- One of four straight legs between a drone's body and its skids, splayed outward 20° from the vertical.
- Datum: the skid's centre, measured along the leg. The body's underside is at 506 mm.
- Foot fitting: an 18.1 mm bore from 17 to 42 mm, with an M4 cross bolt at 34 mm, square to the skid.
- Body socket: an 18.1 mm blind bore from 470 to 500 mm, with an M4 cross bolt at 488 mm, parallel to the skid.
- A tank bracket with an 18.1 mm bore clamps round it at 303 mm.
- A 3 g landing pushes up with 272 N at the skid.
- Exposed to spray chemicals and stones.
- 2,400 a year.

The splay turns the landing force into bending, and the worst place is the body socket's mouth: 272 x 470 x sin 20° = 44 N m. The bores fix the outside at 18 mm. With a 1.2 mm wall the section modulus is 250 mm³, so the stress is 175 MPa. In 7075-T6 that leaves a factor of well over two on yield, as a reserve for uneven landings.

It is stock tube, sawn square to 483 mm, which fills the distance between the two floors. Two 4.2 mm cross holes are drilled, 17 mm from the lower end and 12 mm from the upper.

The upper hole runs parallel to the skid and so lies on the neutral axis of the landing's bending. The lower one is turned by 90°, but it is so near the skid that the moment there is small. The tube is anodised against the chemicals.

CAD program (CadQuery, mm):

```python
"""Leg. z = 0 is its lower end, 17 mm up the leg from the skid's centre; the skid runs along y."""

import math
import cadquery as cq

ARM_Z = 520
PLATE_T = 2
PLATE_GAP = 50
PLATE_TOP = PLATE_GAP / 2 + PLATE_T
SLEEVE_OD = 35
SKID_Z = SLEEVE_OD / 2
LEG_D = 18
LEG_WALL = 1.2
SPLAY = 20
LEG_SPAN = (ARM_Z - PLATE_TOP - SKID_Z) / math.cos(math.radians(SPLAY))
TEE_FLOOR = 17
TEE_BOLTS = (13.5, 34)
SHOE_FLOOR = 6
SHOE_BOLT = 18
LEG_L = LEG_SPAN - TEE_FLOOR - SHOE_FLOOR
LEG_HOLES = [("YZ", TEE_BOLTS[1] - TEE_FLOOR), ("XZ", LEG_L + SHOE_FLOOR - SHOE_BOLT)]

leg = cq.Workplane("XY").circle(LEG_D / 2).circle(LEG_D / 2 - LEG_WALL).extrude(LEG_L)
for plane, z in LEG_HOLES:
    leg = leg.cut(cq.Workplane(plane, origin=(0, 0, z)).circle(2.1).extrude(LEG_D, both=True))

result = leg
```
